Where three wires leave a servo's plastic case, this part closes the hole against dust, holds the lead when it is tugged and keeps it from kinking. The hole goes through a 1.2 mm end wall and is 5.4 mm wide and 2.8 mm high, with corners of 0.6 mm; it is split along its width, so the two case pieces close on the part from above and below. The wires are 1.1 mm thick and lie side by side at 1.12 mm pitch, and a circuit board's edge stands 1.25 mm inside the wall's inner face. The servo maker builds 30,000 a year, each with one lead.

Sealing, gripping and bending all ask for a soft material, so the boot is moulded in TPE.

Its neck is 5.7 x 3.1 mm, 0.3 mm larger than the hole each way, and is squeezed when the case closes. A flange inside the wall, 6.4 x 3.8 mm, stands 0.5 mm past the hole all round and stops the boot from being pulled out. It is 1 mm thick, which leaves 0.25 mm to the board. A rounded collar of the same size sits outside.

Beyond the collar the boot tapers from 3 to 2.3 mm in height, so it bends more easily towards its tip and spreads the bend of the wires.

One flat slot holds all three wires. It is 0.95 mm high at the tip, 0.15 less than a wire, and widens inwards so that the mould's slide can leave. At the neck the squeeze of the case closes it on the wires again.

The part in build123d (millimetres):

```python
"""Cable boot, in its place in the case: X runs out along the lead from the middle of the case, whose end wall has its inner face at 19.05, and Z runs up from the case's underside."""

from build123d import *

BODY_L = 40.5
WALL = 1.2
DRAFT = 0.6
EDGE = 0.1
BOOT_Z, BOOT_OUT, COLLAR_X, COLLAR_T, COLLAR_H = 3.3, 6.6, 21, 1.3, 3.8
BOOT_NECK_H, BOOT_ROOT_H, BOOT_TIP_H = 3.1, 3, 2.3
BOOT_WIDER = 2.6
BOOT_FLANGE_T = 1
BOOT_R = 0.6
WIRE_D, WIRE_PITCH, WIRE_GRIP = 1.1, 1.12, 0.15


def boot_section(height):
    with BuildSketch(mode=Mode.PRIVATE) as section:
        with Locations((0, BOOT_Z)):
            RectangleRounded(height + BOOT_WIDER, height, BOOT_R)
    return section.sketch


def wire_way(past=0):
    """The boot's bore: it grips the three wires at the tip, and again at the neck once the case squeezes it."""
    with BuildPart(mode=Mode.PRIVATE) as way:
        with BuildSketch(Plane.YZ.offset(BODY_L / 2 + BOOT_OUT)):
            with Locations((0, BOOT_Z)):
                SlotOverall(2 * WIRE_PITCH + WIRE_D, WIRE_D - WIRE_GRIP)
        extrude(amount=-(BOOT_OUT + WALL + BOOT_FLANGE_T + past), taper=-DRAFT)
    return way.part


inner = BODY_L / 2 - WALL
with BuildPart() as boot:
    extrude(Plane.YZ.offset(inner) * boot_section(COLLAR_H), amount=-BOOT_FLANGE_T)
    extrude(Plane.YZ.offset(inner) * boot_section(BOOT_NECK_H), amount=COLLAR_X - inner)
    with BuildPart() as collar:
        extrude(Plane.YZ.offset(COLLAR_X) * boot_section(COLLAR_H), amount=COLLAR_T)
        fillet(collar.faces().sort_by(Axis.X)[-1].edges(), 3 * EDGE)
        fillet(collar.faces().sort_by(Axis.X)[0].edges(), 2 * EDGE)
    loft([Plane.YZ.offset(COLLAR_X + COLLAR_T) * boot_section(BOOT_ROOT_H), Plane.YZ.offset(BODY_L / 2 + BOOT_OUT) * boot_section(BOOT_TIP_H)])
    add(wire_way(), mode=Mode.SUBTRACT)

result = boot.part
```
